- Covers the air outlet in the right side of an inverter's cooling duct, keeps fingers off the hot fins 22 mm behind, and takes the screw that locks the unit to its wall plate.
- Positions: x from the duct's rear face, z from the outlet's lower edge. The outlet is open from x 0 to 104 and z 0 to 350.
- M4 threads in the duct's side at x 10 and 91, z −11.5 and 360.5.
- About 270 m³/h leaves here, from three fans with 76 mm throats and 43 mm hubs.
- The wall plate's lock tab lies flat on the outer face, z 320 to 350, out to x 27. Its M5 screw sits at (17, 335). The tab bends round the rear edge with 2 mm inside radius, and slides up 14 mm into place as the unit is lowered.
- Hand hole from z 380.5.
- Rain and hosing; 4,000 a year.

The grille must be open to air and closed to fingers. Slots 7 mm high stop a 12 mm test finger. There are 63 of them, 38 mm long, in two columns. Their area is 63 × 255 = 16,100 mm², 1.7 times the fans' open rings of 3 × 3,080 mm².

At 4,000 a year I blank and pierce the sheet at one stroke. The 3 mm bars between slots are twice the 1.5 mm gauge, which a punch can manage. Coated 5052-H32 stands the weather.

Three slots are left out beneath the lock tab, which gives the M5 clinch nut solid sheet round its 6.4 mm hole.

The rear edge is notched 3 mm deep for the tab's bend. The notch is 48 mm high: 30 mm of tab, 14 mm of travel and 2 mm at each end. Without it the bend would ride on the edge and hold the tab off.

CAD program (CadQuery, mm):

```python
"""Outlet grille.

The origin is the middle of the outer face, at x 50.5 and z 174.5 of the brief. Here x points away from the wall, y up and z into the duct.
The heights FAN_ZS, TRAY_Z, GRILLE_LOW and LOCK_Z count from the unit's feet, 160 below the outlet's lower edge.
"""

import cadquery as cq

THIN = 1.5
CLEAR = {3: 3.4, 4: 4.5, 5: 5.5, 6: 6.6, 8: 8.4}  # clearance holes by thread
CLINCH = {4: (5.4, 7.9, 2), 5: (6.4, 8.7, 2), 6: (8.7, 11, 4)}  # clinch nuts: hole, body, height
RELIEF = 2
FAN_X, FAN_ZS = 50.5, (228.5, 334.5, 460.5)
TRAY_W, TRAY_H, TRAY_Z = 101, 388, FAN_ZS[1]
TRAY_SCREWS = [(x, z) for z in (-186, 186) for x in (-40.5, 40.5)]
GRILLE_SLOT, GRILLE_PITCH, GRILLE_ROWS, GRILLE_LOW = (38, 7), (43, 10), 33, 185
HOOK_TIP = 12
HOOK_LIFT = HOOK_TIP + 2
LOCK_X = 17
LOCK_Z = 495
LOCK_TAB = 30


def grille_slots():
    slots = [(s * GRILLE_PITCH[0] / 2, GRILLE_LOW + k * GRILLE_PITCH[1]) for s in (-1, 1) for k in range(GRILLE_ROWS)]
    return [(x, z - TRAY_Z) for x, z in slots if x > 0 or abs(z - LOCK_Z) > LOCK_TAB / 2]


# room for the lock tab's bend
notch = (
    cq.Workplane("XY")
    .box(6, LOCK_TAB + HOOK_LIFT + 2 * RELIEF, THIN, centered=(True, True, False))
    .edges("|Z")
    .fillet(1)
    .translate((-TRAY_W / 2, LOCK_Z - HOOK_LIFT / 2 - TRAY_Z, 0))
)

grille = (
    cq.Workplane("XY")
    .box(TRAY_W, TRAY_H, THIN, centered=(True, True, False))
    .edges("|Z")
    .fillet(2)
    .faces(">Z")
    .workplane(origin=(0, 0, 0))
    .pushPoints(grille_slots())
    .slot2D(*GRILLE_SLOT)
    .cutThruAll()
    .pushPoints(TRAY_SCREWS)
    .hole(CLEAR[4])
    .pushPoints([(LOCK_X - FAN_X, LOCK_Z - TRAY_Z)])
    .hole(CLINCH[5][0])
    .cut(notch)
)

result = grille
```
